Each front corner of a cleaning robot shows a blue light, so that people see it coming. Design the lens that covers it.

Datum: the middle of the opening, on the corner's outer face.
- The corner is an upright cylinder of 172 mm radius. It keeps that radius for 30° to one side of the datum and 35° to the other.
- The opening in the shell is 20 mm high and spans 22° to each side, with 5 mm corners.
- An LED strip, 12 high, 4 thick and 120 long, is stuck to the back of the lens and lies in the opening. Its single lights should blend into one bar.
- The lens closes the opening against splashes and detergent. No load but passing knocks.
- Left and right corners mirror each other; one lens should serve both.
- 400 a year.

Blending the lights asks for an opal sheet, and the corner is a plain cylinder. So I cut the lens flat from 3 mm opal acrylic by laser and bend it hot over a form of 172 mm radius. One simple form does for all of them.

The lens is glued on outside the shell. It is 34 high, which laps the 20 mm opening by 7 mm above and below. Along the curve it is 156 long and reaches about 26° to each side. That laps the ends by some 11 mm at mid-height and stays inside the 30° where the corner keeps its radius, so the whole back face lies on the shell.

The ends are half circles of 17 mm radius, which leaves no corner to catch and lift. The shape is symmetrical, so left and right are the same piece.

CAD program (OpenSCAD, mm):

```openscad
// Light bar, about the corner's upright axis. x points outward, and the datum lies at x = 172, y = z = 0.

$fn = 360;

WALL = 3;
LIGHT_H = 34;
LIGHT_L = 156;
CORNER_R = 172;

// A strip on a cylinder about z, with its middle on +x.
module curved_strip(radius, t, z0, z1, half_angle) {
    rotate([0, 0, -half_angle])
        rotate_extrude(angle = 2 * half_angle)
            translate([radius, z0])
                square([t, z1 - z0]);
}

end = (LIGHT_L - LIGHT_H) / 2 / (CORNER_R + WALL / 2) * 180 / PI;

module lens() {
    intersection() {
        curved_strip(CORNER_R, WALL, -LIGHT_H, LIGHT_H, 2 * end);
        // The rods reach far enough out for their hull to span the strip's middle.
        hull()
            for (angle = [-end, end])
                rotate([0, 0, angle])
                    translate([CORNER_R - 5, 0, 0])
                        rotate([0, 90, 0])
                            cylinder(d = LIGHT_H, h = 30);
    }
}

lens();
```
